This is the lower half of a quadcopter's folding arm, split at the motor's axis. Take x outward from the pivot and z up from that axis. The pivot is a 6.6 mm journal up to z -2.3 and a 4.6 mm pin above, with a key 70° wide and 3.3 mm in radius on the pin; the arm swings 135° between stops and takes 10 N sideways at the rotor. A spring ring pushes up at z -3.2 with 2 to 5 N, through two opposite bumps with 40° flanks that should sink in 0.28 mm at both ends. A 6 mm motor lies from x 11.6 to 26.6, and two 0.6 mm leads go from its inner end round the pivot. At x 36 stands a 1.5 mm rotor shaft in a bush 3 mm across and 1.2 mm long; its gear, 7.8 mm across, reaches down to z -2.55. The folded arm passes over a rim at z -5.3 and, close to the pivot, up to x 7.4, over a sill at z -3.7. Yearly need: 400,000.

Splitting at the motor's axis lets motor, shaft and leads be laid in from above, and the mould opens straight. I choose PA6 because it is tough and slides well on the pivot.

The sleeve's bore follows the stepped pivot with 0.12 mm of play. A way 205° wide, the key's 70° plus the 135° of swing, ends the motion both ways. On the side that the key never reaches, a channel in the seam leads the wires round the bore. V-notches in the sleeve's end take the spring's bumps on their flanks.

The cradle is 5.92 mm across, so closing the arm squeezes the can by 0.08 mm; about 1 mm of wall lies under it. The bush is pressed into an eight-sided seat 2.92 mm across flats, in a boss held by four ribs that ends at z -4.7.

Five lugs let 1.2 mm screws pass up into the other half. Two 0.9 mm pegs line up the halves.

CAD program (FreeCAD, mm):

```python
"""Lower arm."""

import math
import FreeCAD as App
import Part
from FreeCAD import Vector

DRAFT = 1
CLEAR = 1.3
ARM = 36  # fold axis to rotor axis
FOLD = 135
Z_ARM = 10  # seam of the arm halves and axis of the motor; this and the heights of pivot, key and spring ring count from the ground
Z_CORE = 13.7  # upper end of the sleeve
RIB_T = 0.95
Z_PEDESTAL = 6.45
PIN_D = 4.6
PIN_DRAFT = 0.6
JOURNAL_D, JOURNAL_TOP, FOLD_PLAY = 6.6, 7.7, 0.06  # the sleeve runs all round on this journal and on the pin above the key
KEY_SPAN, KEY_TOP = 70, 12.7  # stop key on the journal, with flanks of 0.9 x 4.8: 10 N at the rotor press one with 29 MPa
ARM_W, ARM_SIDE = 8, 2.3
SLEEVE_D, SLEEVE_UP, SLEEVE_DOWN = 8.2, Z_CORE - Z_ARM, 3.2  # the spring ring holds the sleeve up against the frame above it
BLEND_DOWN = 5
BLEND_END = 1.5
FLARE_X = 23
HUMP_R, HUMP_ROOT_R, HUMP_NECK_R = 3.95, 3.5, 3.1
POD_R = 5.5
POD_BOTTOM = [(POD_R - 0.1, ARM_SIDE), (4.2, 3.5), (2.5, 3.75), (2.4, 4.7), (1.75, 4.7), (1.65, 4.5)]
POD_ROOM_R = 4.1
POD_FLOOR = 2.8
BUSH_Z = 2.65
TUNNEL_R, CHAMBER_R, CHAMBER_X = 2, 2.4, 4.4  # rooms for pinion and leads
LUG_D = 2.7  # leaves the least wall that fills round a screw hole
ROOT_LUGS = [(11.7, 4.5), (11.7, -4.5)]
POD_LUGS = [(30.2, 3.3), (30.2, -3.3), (ARM + 5.8, 0)]
LUG_DOWN = 2
PEGS, PEG_D, PEG_LUG_D, PEG_H = [(21.8, 4.5), (21.8, -4.5)], 0.9, 2.2, 1.4
ROOT_VENTS, ROOT_VENT_L, ROOT_VENT_W = [(7, 0), (8.2, 1.8), (8.2, -1.8)], 2.2, 0.9
LEAD_WAY_R, LEAD_WAY_W, LEAD_MOUTH = 3.15, 0.7, (108, 145)  # closed channel in the sleeve's seam, and the angles between which it opens at the back
DETENT_D = 8.4
DETENT_T = 0.18
BUMP_H, BUMP_SLOPE, BUMP_BEND, BUMP_PRELOAD = 0.65, 40, 4 * DETENT_T, 0.2
NOTCH_DEEP = Z_PEDESTAL + DETENT_T + BUMP_H - BUMP_PRELOAD - (Z_ARM - SLEEVE_DOWN)  # how far a bump enters the sleeve: 0.28
MOTOR_D = 6
MOTOR_L = 15
MOTOR_X = 26.6
CROWN_BACK = 2.55
GATE_AT, GATE_D, GATE_ROOM = 2.3, 0.7, 0.55  # the crown is gated on its back; a groove in the pod's floor leaves that much room under the scar
SHAFT_D = 1.5
BUSH_D = 3
BUSH_L = 1.2
MOTOR_SQUEEZE = 0.08  # the arm screws close the cradle by this much on the can
BUSH_CRUSH = 0.08
ORIGIN, X, Z = Vector(0, 0, 0), Vector(1, 0, 0), Vector(0, 0, 1)
XY = App.Placement()
XZ = App.Placement(ORIGIN, App.Rotation(X, 90))
YZ = App.Placement(ORIGIN, App.Rotation(Vector(1, 1, 1), 120))


class Via(tuple):
    """A point (x, y) on an arc between its neighbours."""


def polar(radius, angle):
    return radius * math.cos(math.radians(angle)), radius * math.sin(math.radians(angle))


def level(z):
    """The horizontal plane at height z."""
    return App.Placement(Vector(0, 0, z), App.Rotation())


def outline(points, plane=XY):
    """A closed face through points: (x, y) is a corner, (x, y, r) a rounded one, Via((x, y)) lies on an arc between its neighbours."""
    path = []
    for before, point, after in zip([points[-1], *points], points, [*points[1:], points[0]]):
        if len(point) == 2:
            path.append(point)
            continue
        corner, radius = Vector(point[0], point[1], 0), point[2]
        back, on = [(Vector(p[0], p[1], 0) - corner).normalize() for p in (before, after)]
        half = back.getAngle(on) / 2
        middle = corner + (back + on).normalize() * (radius * (1 / math.sin(half) - 1))
        start, end = [corner + way * (radius / math.tan(half)) for way in (back, on)]
        path += [(start.x, start.y), Via((middle.x, middle.y)), (end.x, end.y)]
    edges = []
    for before, point, after in zip([path[-1], *path], path, [*path[1:], path[0]]):
        a, b, c = [plane.multVec(Vector(p[0], p[1], 0)) for p in (before, point, after)]
        if isinstance(point, Via):
            edges.append(Part.Arc(a, b, c).toShape())
        elif not isinstance(after, Via):
            edges.append(Part.LineSegment(b, c).toShape())
    return Part.Face(Part.Wire(edges))


def both_ways(face, way):
    """The face extruded by the vector to either side."""
    return face.translated(way * -1).extrude(way * 2)


def tapered(face, end):
    return Part.makeLoft([face.OuterWire, end.OuterWire], True, True)


def turned(points):
    """A solid of revolution about z from a profile of (radius, height) points."""
    return outline(points, XZ).revolve(ORIGIN, Z, 360)


def lean(height, draft=DRAFT):
    return height * math.tan(math.radians(draft))


def drafted(diameter, z):
    """The radius at height z of the pin or the journal, which have that diameter where they meet."""
    return diameter / 2 - lean(z - JOURNAL_TOP, PIN_DRAFT)


def key_sector(first, last, radius, height):
    """The stop key between those angles, or the way that it sweeps"""
    inset, half = lean(height, PIN_DRAFT), (360 - last + first) / 2
    middle = last + half
    cone = Part.makeCone(radius, radius - inset, height, Vector(0, 0, JOURNAL_TOP)).rotated(ORIGIN, Z, middle)
    # the open sector beside the key widens upwards, which drafts both flanks
    gap = outline([(0, 0), polar(9, last), polar(9, middle), polar(9, middle + half)], level(JOURNAL_TOP))
    x, y = polar(-inset / math.sin(math.radians(half)), middle)
    return cone.cut(gap.extrude(Vector(x, y, height)))


def along_arm(points):
    """Half a solid of revolution about the motor's axis, above the seam, from (x, radius) points."""
    return outline([(points[0][0], 0), *points, (points[-1][0], 0)]).revolve(ORIGIN, X, 180)


def arm_plan(z=0, inset=0):
    """The arm's sides, which flare into the pod."""
    half, pod, reach = ARM_W / 2 - inset, POD_R - inset, ARM - FLARE_X
    radius = (reach ** 2 + half ** 2 - pod ** 2) / (2 * (pod - half))
    turn = math.degrees(math.atan2(reach, half + radius))
    middle, end = [(FLARE_X + polar(radius, a - 90)[0], half + radius + polar(radius, a - 90)[1]) for a in (turn / 2, turn)]
    return outline([(0, -half), (FLARE_X, -half), Via((middle[0], -middle[1])), (end[0], -end[1]), Via((ARM + pod, 0)), end, Via(middle), (FLARE_X, half), (0, half)], level(z))


def root_vent(z, inset=0):
    x, y, r = (ROOT_VENT_L + 0.1) / 2 - inset, (ROOT_VENT_W + 0.1) / 2 - inset, 0.4 - inset
    return outline([(-x, -y, r), (x, -y, r), (x, y, r), (-x, y, r)], level(z))


def arm_room(rim):
    """The rooms of one half, above the seam: leads, motor cradle, pinion and gear"""
    rear, front, grip = MOTOR_X - MOTOR_L - 0.05, MOTOR_X + 0.05, (MOTOR_D - MOTOR_SQUEEZE) / 2
    room = along_arm([(CHAMBER_X, CHAMBER_R - 0.3), (CHAMBER_X + 0.8, CHAMBER_R), (rear, CHAMBER_R), (rear, grip), (front, grip), (front, TUNNEL_R), (ARM - 2.2, TUNNEL_R)])
    r = BUSH_D / 2 + 0.1
    pod = turned([(0, 0), (POD_ROOM_R + 0.05, 0), (POD_ROOM_R, rim - 0.15), (POD_ROOM_R - 0.15, rim), (r + 0.1, POD_FLOOR), (r - 0.2, POD_FLOOR + 0.3), (0, POD_FLOOR + 0.3)])
    corner = (BUSH_D - BUSH_CRUSH) / 2 / math.cos(math.pi / 8)
    bush = outline([polar(corner, 45 * i) for i in range(8)]).extrude(Vector(0, 0, BUSH_Z + BUSH_L))
    return room.multiFuse([s.translated(Vector(ARM, 0, 0)) for s in (pod, bush)]).removeSplitter()


def gate_groove():
    """In the lower pod's floor, under the path of the crown gear's gate scar"""
    inner, outer, floor = GATE_AT - GATE_D / 2 - 0.05, GATE_AT + GATE_D / 2 + 0.05, CROWN_BACK + GATE_ROOM
    return turned([(inner - 0.05, POD_FLOOR), (outer + 0.5, POD_FLOOR), (outer, floor), (inner, floor)]).translated(Vector(ARM, 0, 0))


def arm_shell(sleeve, blend, pod, root_lug, pod_lug):
    """What both halves share, built above the seam."""
    arm = tapered(arm_plan(), arm_plan(sleeve, lean(sleeve, 2)))
    rise = sleeve - 0.15 - ARM_SIDE
    side = [(0, 0), (ARM + POD_R, 0), (ARM + POD_R, ARM_SIDE), (blend, ARM_SIDE), Via(((blend + BLEND_END) / 2, ARM_SIDE + rise / 4)), (BLEND_END, ARM_SIDE + rise), (0, ARM_SIDE + rise)]
    arm = arm.common(both_ways(outline(side, XZ), Vector(0, POD_R + 1, 0)))
    parts = [
        along_arm([(SLEEVE_D / 2 - 0.15, HUMP_ROOT_R - 0.5), (CHAMBER_X + 0.3, HUMP_ROOT_R), (MOTOR_X - MOTOR_L - 1, HUMP_R), (MOTOR_X + 0.3, HUMP_R), (MOTOR_X + 1, HUMP_NECK_R), (ARM - 2, HUMP_NECK_R)]),
        Part.makeCone(SLEEVE_D / 2, SLEEVE_D / 2 - lean(sleeve), sleeve),
        turned([(0, 1), (pod[0][0] - 0.1, 1), (pod[0][0] - 0.1, pod[0][1]), *pod[1:], (0, pod[-1][1])]).translated(Vector(ARM, 0, 0)),
    ]
    for places, diameter, height in ((ROOT_LUGS, LUG_D, root_lug), (POD_LUGS, LUG_D, pod_lug), (PEGS, PEG_LUG_D, PEG_H + 0.2)):
        for x, y in places:
            parts.append(Part.makeCone(diameter / 2, diameter / 2 - lean(height), height, Vector(x, y, 0)))
    for part in parts:
        arm = arm.fuse(part).removeSplitter()
    vent = tapered(root_vent(5), root_vent(0, lean(5)))
    for x, y in ROOT_VENTS:
        arm = arm.cut(vent.translated(Vector(x, y, 0)))
    return arm.cut(Part.makeCylinder(SHAFT_D / 2 + 0.2, 6, Vector(ARM, 0, 0)))


def sleeve_room():
    """The bore of both halves, z from the seam. It follows the draft of journal and pin, and the key's way ends the fold at both ends"""
    mouth, step, top = Z_ARM - SLEEVE_DOWN, JOURNAL_TOP + 0.15, Z_ARM + SLEEVE_UP
    wide, narrow = JOURNAL_D + 2 * FOLD_PLAY, PIN_D + 2 * FOLD_PLAY
    room = turned([(0, mouth), (drafted(wide, mouth), mouth), (drafted(wide, step), step), (drafted(narrow, step) + 0.15, step), (drafted(narrow, step + 0.15), step + 0.15), (drafted(narrow, top), top), (0, top)])
    room = room.fuse(key_sector(-KEY_SPAN - FOLD, 0, wide / 2 - 0.01, KEY_TOP + 0.15 - JOURNAL_TOP)).removeSplitter()
    return room.translated(Vector(0, 0, -Z_ARM))


def lead_way():
    """Takes both leads, one above the other, from the lead room round the bore and out at the back of the sleeve. Each half has half its height"""
    inner, outer, out = LEAD_WAY_R - LEAD_WAY_W / 2, LEAD_WAY_R + LEAD_WAY_W / 2, SLEEVE_D / 2 + 0.2
    near, far = LEAD_MOUTH
    way = outline([(CHAMBER_X + 1, 0.3), (CHAMBER_X + 1, 1.7), polar(outer, 48), Via(polar(outer, 75)), polar(outer, near - 8), (*polar(outer + 0.05, near + 6), 0.3), polar(out, near), Via(polar(out, (near + far) / 2)), polar(out, far),
                   polar(inner, near - 3), Via(polar(inner, 75)), polar(inner, 45), (CHAMBER_X - 1, 0.9)])
    return both_ways(way, Vector(0, 0, LEAD_WAY_W))


def make_lower_arm():
    """Built seam down like the upper half; it is turned over about x in the arm."""
    arm = arm_shell(SLEEVE_DOWN, BLEND_DOWN, POD_BOTTOM, LUG_DOWN, LUG_DOWN)
    rib = both_ways(outline([(2, 2), (POD_R - 0.5, 2), (POD_R - 0.5, ARM_SIDE + 0.5), (2, POD_BOTTOM[-1][1] - 0.3)], XZ), Vector(0, RIB_T / 2, 0))
    for angle in (50, 110, -50, -110):
        arm = arm.fuse(rib.rotated(ORIGIN, Z, angle).translated(Vector(ARM, 0, 0))).removeSplitter()
    arm = arm.cut(arm_room(POD_FLOOR))
    arm = arm.cut(gate_groove())
    for room in (sleeve_room(), lead_way()):
        arm = arm.cut(room.rotated(ORIGIN, X, 180))
    slope, crest, floor = math.radians(BUMP_SLOPE), BUMP_BEND + DETENT_T, SLEEVE_DOWN - NOTCH_DEEP - 0.07  # a bump seats on both flanks of its notch, clear of the floor
    apex = SLEEVE_DOWN - NOTCH_DEEP - crest * (1 / math.cos(slope) - 1)
    notch = outline([(side * (z - apex) / math.tan(slope), z) for side, z in ((-1, SLEEVE_DOWN + 0.3), (-1, floor), (1, floor), (1, SLEEVE_DOWN + 0.3))], YZ)
    notch = both_ways(notch, Vector(DETENT_D / 2 + 0.1, 0, 0))
    for angle in (0, FOLD):
        arm = arm.cut(notch.rotated(ORIGIN, Z, angle))
    for x, y in ROOT_LUGS + POD_LUGS:
        arm = arm.cut(Part.makeCone(LUG_D / 2 - 0.06, LUG_D / 2, 3, Vector(x, y, LUG_DOWN)))
        arm = arm.cut(Part.makeCylinder(CLEAR / 2, 4, Vector(x, y, 0)))
    peg = turned([(0, 0), (PEG_D / 2, 0), (PEG_D / 2, 0.25 - PEG_H), (PEG_D / 2 - 0.15, -PEG_H), (0, -PEG_H)])
    for x, y in PEGS:
        arm = arm.fuse(peg.translated(Vector(x, y, 0)))
    return arm.removeSplitter()


result = make_lower_arm()
Part.show(result)
```
